- Links a mitre gear to a spur gear in a robot's wrist. Each arm has two, so 400 are needed a year.
- Datum: the apex of the mitre gears' cones.
- Mitre gear: from 16.9 to 40. Spur gear: from 92 to 111. Both bores are splined, module 0.8, 16 teeth, 25° flanks, and have a 15 mm pilot bore, 4 long, on the side toward the bearings.
- Taper roller bearings, 15 × 35 × 11.75, at 41 to 52.75 and 79.25 to 91. A 1 mm ring lies between each bearing and its gear.
- Each gear must be clamped against its ring and come off over its own end of the shaft.
- Torque up to 40 N m, both ways, at about 3,000 rpm.
- Runs in grease.

A slim shaft with a bearing pair in the middle and a gear at each end is turned from both ends. A 20 mm collar between 52.75 and 79.25 keeps the inner rings apart. The 15 mm journals are ground and run 3 mm on into each gear's pilot, so the journal centres the gear and the spline only drives it.

The shaft stops 0.5 mm short of both gears' outer faces. A washer and an M5 screw in each end therefore press on the gear and clamp it, ring and bearing against the collar. This takes a thicker ring than 1 mm: 11.75 mm is the bearing's overall width, and its inner ring is only 11 mm wide. With a 1 mm ring each gear can slide 0.75 mm toward the collar, so the washer lands on the shaft's end and leaves the gear 0.25 mm loose. So I ask the rings' designer for 1.75 mm at each gear. The shaft's lengths are drawn for that: the gears stand at 40 and 92, and the 0.5 mm remains.

Each spline has a 9 mm relief where the hob runs out, 10.5 mm in diameter. There the M5 hole leaves the least metal: at 40 N m the shear is 40,000 × 5.25 / 1,130 = 186 MPa. Mild steel yields in shear near 135 MPa and would twist, so I use 42CrMo4. The spur gear's spline is only 6.5 mm long and bears about 70 MPa.

CAD program (CadQuery, mm):

```python
"""Bevel shaft."""

import math
import cadquery as cq

PITCH = {5: 0.8}
TAP_DRILL = {5: 4.2}
BEARING = {30202: (15, 35, 11.75)}
DRILL_POINT = 140
SPLINE_ANGLE = 25
SPLINE_PLAY = 0.04  # off each tooth of a splined shaft

# An involute spline with side fit; the shaft has a tooth on +X.
MODULE, TEETH = 0.8, 16
RUN_OUT = 9  # the relief behind it, for the hob
TIP = MODULE * (TEETH + 2)
ROOT = MODULE * (TEETH - 2.5)
RELIEF = math.floor(2 * ROOT - 0.2) / 2


def polar(radius, angle):
    return radius * math.cos(math.radians(angle)), radius * math.sin(math.radians(angle))


def flanks(inner, outer, play=0):
    """Three points on each flank between two diameters, anticlockwise."""
    pitch, alpha = MODULE * TEETH, math.radians(SPLINE_ANGLE)

    def half(d):
        roll = math.acos(min(1, pitch * math.cos(alpha) / d))
        return math.degrees((math.pi * MODULE / 2 - play) / pitch + math.tan(alpha) - alpha - math.tan(roll) + roll)

    return [[polar(d / 2, k * 360 / TEETH + side * half(d)) for d in (inner, (inner + outer) / 2, outer)[::-side]] for k in range(TEETH) for side in (-1, 1)]


CROSS_BEARINGS_END = 91
CROSS_BEARINGS = (41, CROSS_BEARINGS_END - BEARING[30202][2])
SHIM = (15, 20, 1)  # bore, outside, and how far it stands out of the bearing; it must be 1.75 thick, as the inner ring lies 0.75 deeper
MITRE_FRONT = 16.9  # the height of the mitre gear's front face
MITRE_BACK = CROSS_BEARINGS[0] - SHIM[2]  # mounting distance
HUB_PILOT = 3  # a small splined gear is centred on so much of its shaft's journal
TRAIN_WIDTH = 14
TRAIN_PLANE = 97


def hob_spline(start, end):
    """The gaps to cut into a shaft that is turned to the spline's tip."""
    first, *others = flanks(ROOT, TIP + 0.2, SPLINE_PLAY)
    gaps = (
        cq.Workplane("XY", origin=(0, 0, start))
        .circle(TIP / 2 + 1)
        .moveTo(*first[0])
        .threePointArc(first[1], first[2])
    )
    for flank in others:
        gaps = gaps.lineTo(*flank[0]).threePointArc(flank[1], flank[2])
    return gaps.close().extrude(end - start)


def end_hole(z, inward, m=5, depth=12):
    """A tapped hole for the screw that holds a gear on the shaft."""
    core, deep = TAP_DRILL[m], depth + 3 * PITCH[m]
    point = core / 2 / math.tan(math.radians(DRILL_POINT / 2))
    corners = [(0, 0), (m, 0), (m, depth), (core, depth), (core, deep), (0, deep + point)]
    return (
        cq.Workplane("XZ")
        .polyline([(d / 2, z + inward * h) for d, h in corners])
        .close()
        .revolve(360, (0, 0), (0, 1))
    )


BEARING_FIT = 0.01  # k5, on a shaft under an inner ring
SMALL_JOURNAL = 15 + BEARING_FIT
TRAIN_HUB_START = CROSS_BEARINGS_END + SHIM[2]
TRAIN_END = TRAIN_PLANE + TRAIN_WIDTH
SMALL_SHAFT_START, MITRE_JOURNAL_START, TRAIN_JOURNAL_END = MITRE_FRONT + 0.5, MITRE_BACK - HUB_PILOT, TRAIN_HUB_START + HUB_PILOT

collar, d, end = CROSS_BEARINGS[0] + BEARING[30202][2], SMALL_JOURNAL, TRAIN_END - 0.5
mitre_relief, train_relief = MITRE_JOURNAL_START - RUN_OUT, TRAIN_JOURNAL_END + RUN_OUT

# (diameter, height)
corners = [
    (0, SMALL_SHAFT_START),
    (TIP - 2 * MODULE, SMALL_SHAFT_START),
    (TIP, SMALL_SHAFT_START + MODULE),
    (TIP, mitre_relief),
    (RELIEF, mitre_relief),
    (RELIEF, MITRE_JOURNAL_START),
    (d, MITRE_JOURNAL_START),
    (d, collar),
    (20, collar),
    (20, CROSS_BEARINGS[1]),
    (d, CROSS_BEARINGS[1]),
    (d, TRAIN_JOURNAL_END),
    (RELIEF, TRAIN_JOURNAL_END),
    (RELIEF, train_relief),
    (TIP, train_relief),
    (TIP, end - MODULE),
    (TIP - 2 * MODULE, end),
    (0, end),
]

result = (
    cq.Workplane("XZ")
    .polyline([(diameter / 2, z) for diameter, z in corners])
    .close()
    .revolve(360, (0, 0), (0, 1))
    .cut(hob_spline(SMALL_SHAFT_START, mitre_relief))
    .cut(hob_spline(train_relief, end))
    .cut(end_hole(SMALL_SHAFT_START, 1))
    .cut(end_hole(end, -1))
)
```
